Each of a servo motor's twelve stator teeth needs a coil that gives about 235 ampere-turns at 4.8 A and 840 at 17.1 A; that makes 120,000 coils a year. With radii from the motor's axis and lengths from the iron's front face, the insulated tooth is 7.4 wide between radii 24.8 and 38.3, the iron is 76 long, half-round caps begin 3 beyond each end, and the next coil's space starts at the slot's middle, 15° from the tooth's centre line. Both ends go to 1 mm pins at radius 39.7, 2.3 either side of centre, free from 83 to 88; the supply is a switching drive on a 680 V link, the winding is potted, and the machines wind by spinning the tooth.

235 ampere-turns at 4.8 A means 49 turns. Copper wire of 0.8 mm, 0.89 over a heavy enamel made for switching drives, carries 9.5 A/mm²; that is high, and relies on the potting to take the heat away.

The slot widens outward, so more layers fit near the yoke. From the tooth out they hold 14, 13, 9, 9 and 4 turns at 0.9 mm pitch, and the short ones lie toward the yoke. Fourteen turns take 12.6 of the 13.5 mm there.

The wire is wound on the insulated tooth itself by a spindle winder. It steps sideways at the front head and changes layer at the rear one, so the straight runs in the slot lie parallel. The start leaves outward under the rear heads. If it crossed the outer turns, the full coil voltage would stand across two coats of enamel. Both ends run along their pins, ready to be welded.

CAD program (CadQuery, mm):

```python
"""Stator coil."""

import math
import cadquery as cq

IRON_L = 76
TOOTH_W = 7
YOKE_X = 38.5
LINER_T = 0.2
CAP_RISE = 3
CAP_H = 12
BLOCK_H = 7
PIN_X = 39.7
PIN_Y = 2.3
PIN_D = 1
ENAMEL_D = 0.89
WIRE_PITCH = 0.9
LEAD_BEND = 1.5
LAYER_TURNS = (14, 13, 9, 9, 4)                 # 49 turns a tooth, 2.7 ohm between phases; with the magnets at 110 C, 6.0 N m at 4.8 A and 18.6 at 17.1 A


def coil_runs():
    """Where each straight run of the wire lies, (x, y), in the order of winding. The wire steps along the tooth at the front head, and to the next layer at the rear one."""
    runs, x = [], YOKE_X - LINER_T - WIRE_PITCH / 2
    for layer, turns in enumerate(LAYER_TURNS):
        y = (TOOTH_W + ENAMEL_D) / 2 + LINER_T + layer * WIRE_PITCH
        for _ in range(turns):
            runs.append((x, -y))
            x += WIRE_PITCH if layer % 2 else -WIRE_PITCH
            runs.append((x, y))
    return runs


COIL_FRONT, COIL_REAR, COIL_TAIL = -CAP_RISE, IRON_L + CAP_RISE, IRON_L + CAP_H - 0.5


def bent_line(*points):
    """Straight runs through points in space, joined by bends of LEAD_BEND."""
    points = [cq.Vector(*p) for p in points]
    edges, start = [], points[0]
    for before, corner, after in zip(points, points[1:], points[2:]):
        into, out = (corner - before).normalized(), (after - corner).normalized()
        setback = LEAD_BEND * math.tan(into.getAngle(out) / 2)
        bend = corner - into * setback
        edges.append(cq.Edge.makeLine(start, bend))
        start = corner + out * setback
        edges.append(cq.Edge.makeTangentArc(bend, into, start))
    edges.append(cq.Edge.makeLine(start, points[-1]))
    return edges


def coil_path():
    """Both ends are welded along their terminal pins. The start leaves outward under the heads, so that it touches no outer turn."""
    runs, beside, block = coil_runs(), PIN_Y + (PIN_D + ENAMEL_D) / 2, IRON_L + BLOCK_H
    first, last = runs[0], runs[-1]
    wire = bent_line((PIN_X, -beside, COIL_TAIL), (PIN_X, -beside, block + 2.3), (PIN_X, first[1], block), (*first, COIL_REAR + 0.9), (*first, COIL_FRONT))
    for k, (here, there) in enumerate(zip(runs, runs[1:])):
        head, way = (COIL_REAR, 1) if k % 2 else (COIL_FRONT, -1)
        start, end = cq.Vector(*here, head), cq.Vector(*there, head)
        if k:
            wire.append(cq.Edge.makeLine(cq.Vector(*here, IRON_L - head), start))
        wire.append(cq.Edge.makeTangentArc(start, cq.Vector(0, 0, way), end))
    wire += bent_line((*last, COIL_FRONT), (*last, block + 1.2), (PIN_X - 1, last[1], block + 1.2), (PIN_X, beside, block + 1.2), (PIN_X, beside, COIL_TAIL))
    return cq.Wire.assembleEdges(wire)


path = coil_path()
coil = (
    cq.Workplane(cq.Plane(path.startPoint().toTuple(), (1, 0, 0), path.tangentAt(0).toTuple()))
    .circle(ENAMEL_D / 2)
    .sweep(path, transition="transformed")
)

result = coil
```
